The last gear of a small servo, which also presents the splined output. Heights are from a plane 0.15 mm above the gear beneath it; mm.

A steel pinion drives it at 3.125:1 from an axis 5.0 away: 8 teeth, module 0.3, 25 degrees, shift 0.21, tip 3.11, root 1.82, from -0.3 to 2.5. The gear is lowered over it.

The plastic cover has a greased bore, 4.2 across, from 2.65 to 4.5, and its face at 2.65 must stop a pull on the horn. The horn fits a 28-tooth, 3.9 spline between 4.6 and 7.5, and is held by an M1.6 screw.

From below, an acetal sleeve, 2.89 across its lands and 2.6 long, is pressed in flush with zero. It carries the sensor's shaft, whose tip at 2.6 takes any push on the horn.

The torque is 0.177 N m at stall, at up to 170 rpm. 100,000 a year.

Torque runs from the wheel to the spline, so both are cut from one bar and no joint lies between them. Brass turns fast and runs well, greased, in plastic. The wheel is hobbed and the spline broached.

Twenty-five teeth give the ratio. The tooth force is 177 / 3.79 = 47 N, so the face is 2.4 wide. A shift of -0.2 leaves about 0.045 of backlash. The lower tips are chamfered 0.15 to find the pinion. Brass is the softer side of this mesh, and repeated hard stalls will bed its flanks in.

A flange, 5.4 across, ends at 2.5, 0.15 below the cover's face, and takes the pull. The journal is 4.18, for 0.02 of play.

The M1.6 thread is 3.0 deep in a hole drilled 4.0 deep. The sleeve's seat, 2.8 across and 2.6 deep, comes from the other end. About 0.5 of brass is left between the two, and the seat's floor stands on the sensor's shaft.

CAD program (CadQuery, mm):

```python
"""Output gear. Wheel, thrust flange, journal and spline in one piece; the journal's rim shows under the spline. z = 0 is the underside."""

from math import acos, cos, hypot, pi, radians, sin, sqrt, tan
import cadquery as cq

UPPER_SEAM = 12.6
FINE_LEAD_IN = 0.1
BEARING_D, BOSS_Z = 4.2, 18.85  # reamed plain bearing of the output, and the face that keeps the gears down
DECK_Z = UPPER_SEAM
THRUST_H = 0.1


class Gear:
    def __init__(self, teeth, module, pressure_angle, shift, tip_d, root_d):
        self.teeth, self.module, self.pressure_angle = teeth, module, pressure_angle
        self.shift, self.tip_d, self.root_d = shift, tip_d, root_d


OUTPUT_WHEEL = Gear(25, 0.3, 25, -0.2, 8.04, 6.67)
FIRST_FACE, SECOND_FACE, THIRD_FACE, OUTPUT_FACE = 0.8, 0.6, 1.1, 2.4
END_PLAY, WHEEL_GAP = 0.15, 0.3
THRUST_Z = DECK_Z + THRUST_H
FIRST_Z = THRUST_Z + THRUST_H
SECOND_Z = FIRST_Z + FIRST_FACE + WHEEL_GAP
THIRD_Z = SECOND_Z + SECOND_FACE + WHEEL_GAP
OUTPUT_Z = THIRD_Z + THIRD_FACE + WHEEL_GAP
GEAR_CHAMFER = 0.15  # on the ends of teeth that slide into mesh
SPLINE = Gear(28, 0.13, 30, 0.0, 3.9, 3.38)
SPLINE_TOP, SPLINE_Z, SPLINE_CHAMFER = 23.7, 20.8, 0.25
JOURNAL_D = BEARING_D - 0.02  # runs greased in the cover, with no bush
FLANGE_D, FLANGE_TOP = 5.4, BOSS_Z - END_PLAY
HORN_SINK_D = 1.9
HORN_THREAD_D = 1.6
HORN_THREAD_DEPTH, HORN_DRILL_D, HORN_DRILL_DEPTH = 3.0, 1.25, 4.0
DRILL_POINT = 118
COUPLER_D, COUPLER_L = 2.8, 2.6  # its seat


def tooth_outline(gear):
    """Involute spur teeth with fully rounded roots; the first tooth lies on +X."""
    angle, step = radians(gear.pressure_angle), 2 * pi / gear.teeth
    base, tip, root = gear.module * gear.teeth / 2 * cos(angle), gear.tip_d / 2, gear.root_d / 2
    involute = lambda a: tan(a) - a
    half = lambda r: (pi / 2 + 2 * gear.shift * tan(angle)) / gear.teeth + involute(angle) - involute(acos(min(base / r, 1)))
    at = lambda r, a: (r * cos(a), r * sin(a))
    rounding = gear.module / 2
    for _ in range(30):  # the circle that touches the root and both flanks; foot is where it leaves them
        centre = root + rounding
        gap, radial_gap = step / 2 - half(centre), step / 2 - half(base)
        roll = sqrt(max(centre**2 - base**2, 0)) - base * gap
        rounding, foot = (base * gap, hypot(base, roll)) if roll > 0 else (centre * sin(radial_gap), centre * cos(radial_gap))
    flank = [foot + (tip - foot) * f for f in (0, 0.1, 0.3, 0.6, 1)]
    outline = cq.Workplane("XY").moveTo(*at(foot, -half(foot)))
    for k in range(gear.teeth):
        a = k * step
        outline = (
            outline.spline([at(r, a - half(r)) for r in flank[1:]], includeCurrent=True)
            .threePointArc(at(tip, a), at(tip, a + half(tip)))
            .spline([at(r, a + half(r)) for r in flank[-2::-1]], includeCurrent=True)
            .threePointArc(at(root, a + step / 2), at(foot, a + step - half(foot)))
        )
    return outline.close()


def half_section(points):
    """A closed outline of (radius, z) points, ready to revolve about Z."""
    return cq.Workplane("XZ").polyline(points).close()


def tooth_chamfer(gear, z, size=GEAR_CHAMFER):
    """The section that chamfers the tips at their end z: the upper end, or with a negative size the lower."""
    tip, across = gear.tip_d / 2, abs(size)
    return half_section([(tip - across, z), (tip + across, z - 2 * size), (tip + across, z)])


up = lambda z: z - OUTPUT_Z
top, point = up(SPLINE_TOP), HORN_DRILL_D / 2 / tan(radians(DRILL_POINT / 2))
gear = (
    tooth_outline(OUTPUT_WHEEL)
    .extrude(OUTPUT_FACE)
    .cut(tooth_chamfer(OUTPUT_WHEEL, 0, -GEAR_CHAMFER).revolve(360, (0, 0), (0, 1)))
    .union(cq.Workplane("XY").circle(FLANGE_D / 2).extrude(up(FLANGE_TOP)))
    .union(cq.Workplane("XY").circle(JOURNAL_D / 2).extrude(up(SPLINE_Z)))
    .edges(">Z")
    .chamfer(FINE_LEAD_IN)
)
spline = tooth_outline(SPLINE).extrude(SPLINE_TOP - SPLINE_Z).translate((0, 0, up(SPLINE_Z)))
gear = gear.union(spline).cut(tooth_chamfer(SPLINE, top, SPLINE_CHAMFER).revolve(360, (0, 0), (0, 1)))

# M1.6 for the horn screw
gear = gear.faces(">Z").workplane(origin=(0, 0, 0)).cskHole(HORN_THREAD_D, HORN_SINK_D, 90, HORN_THREAD_DEPTH)
floor = top - HORN_DRILL_DEPTH
drill = half_section([(0, top), (HORN_DRILL_D / 2, top), (HORN_DRILL_D / 2, floor), (0, floor - point)])
gear = gear.cut(drill.revolve(360, (0, 0), (0, 1)))

# seat of the coupler; its floor stands on the potentiometer's shaft
gear = gear.faces("<Z").workplane(origin=(0, 0, 0)).cskHole(COUPLER_D, COUPLER_D + 4 * FINE_LEAD_IN, 90, COUPLER_L)

result = gear
```
